Each disconnector must carry its ratings where a fitter can read them on the frame. Design the plate for them.

It sits on the upright leg of the rear rail, on the outer face. Heights from the rail's underside: the flat part of the leg runs from 8 to 45 mm. The rail has two 3.2 mm holes, 44 mm apart, at a height of 26 mm, for 3 mm rivets with 5.2 mm heads.

The plate carries no load. It faces rain, sun and ice from -60 to +40 °C for 25 years, and must not rust. 1,500 a year.

Nothing loads this plate, so corrosion and the rail's flat decide it. It is 1 mm aluminium 5052-H32, which needs no coating outdoors, and is stiff enough to lie flat between two rivets.

At 28 mm high and centred on the rivets, it covers heights from 12 to 40 mm. That keeps it 4 mm above the rail's bend and 5 mm below its top edge. The length of 58 mm puts 7 mm between each hole's centre and the plate's end, so the 5.2 mm rivet heads sit fully on metal.

The outline and both 3.2 mm holes are laser cut in one pass. Corners are rounded to 1 mm so that they don't catch hands or cloths.

A blank plate would tell the fitter nothing, so five lines are engraved in its front, between the rivets: 10 kV, 400 A, 50 Hz, 75 kV impulse, and 10 kA for 1 s. They are 0.2 mm deep, in letters 3 mm high and 5 mm from line to line: they take up 23 of the plate's 28 mm, and need no ink that the sun could fade. The longest line is under 30 mm, and the rivet heads leave 38.8 mm between them.

The part in CadQuery (millimetres):

```python
"""Rating plate. The origin lies on its back, midway between the rivets: 26 mm above the rail's underside. y points up, and z away from the rail."""

import cadquery as cq

RIVET_HOLE = 3.2
CORNER_R = 1
RATING_PLATE = (58, 28, 1)
RATING_RIVETS = 44
RATINGS = ("10 kV", "400 A", "50 Hz", "75 kV impulse", "10 kA for 1 s")
LETTER_H, LINE_PITCH, ENGRAVED = 3, 5, 0.2
FONT_SIZE = LETTER_H / 0.72  # capitals and figures stand about 0.72 of the font's size

length, width, thickness = RATING_PLATE

result = (
    cq.Workplane("XY")
    .box(length, width, thickness, centered=(True, True, False))
    .edges("|Z")
    .fillet(CORNER_R)
    .faces(">Z")
    .workplane(origin=(0, 0, thickness))
    .pushPoints([(side * RATING_RIVETS / 2, 0) for side in (-1, 1)])
    .hole(RIVET_HOLE)
)

# The ratings, engraved in the front from the top line down
for k, line in enumerate(RATINGS):
    top = ((len(RATINGS) - 1) / 2 - k) * LINE_PITCH + LETTER_H / 2
    letters = cq.Workplane("XY").text(line, FONT_SIZE, ENGRAVED)
    rise = top - letters.val().BoundingBox().ymax  # set by their tops, since the p hangs below its line
    result = result.cut(letters.translate((0, rise, thickness - ENGRAVED)))
```
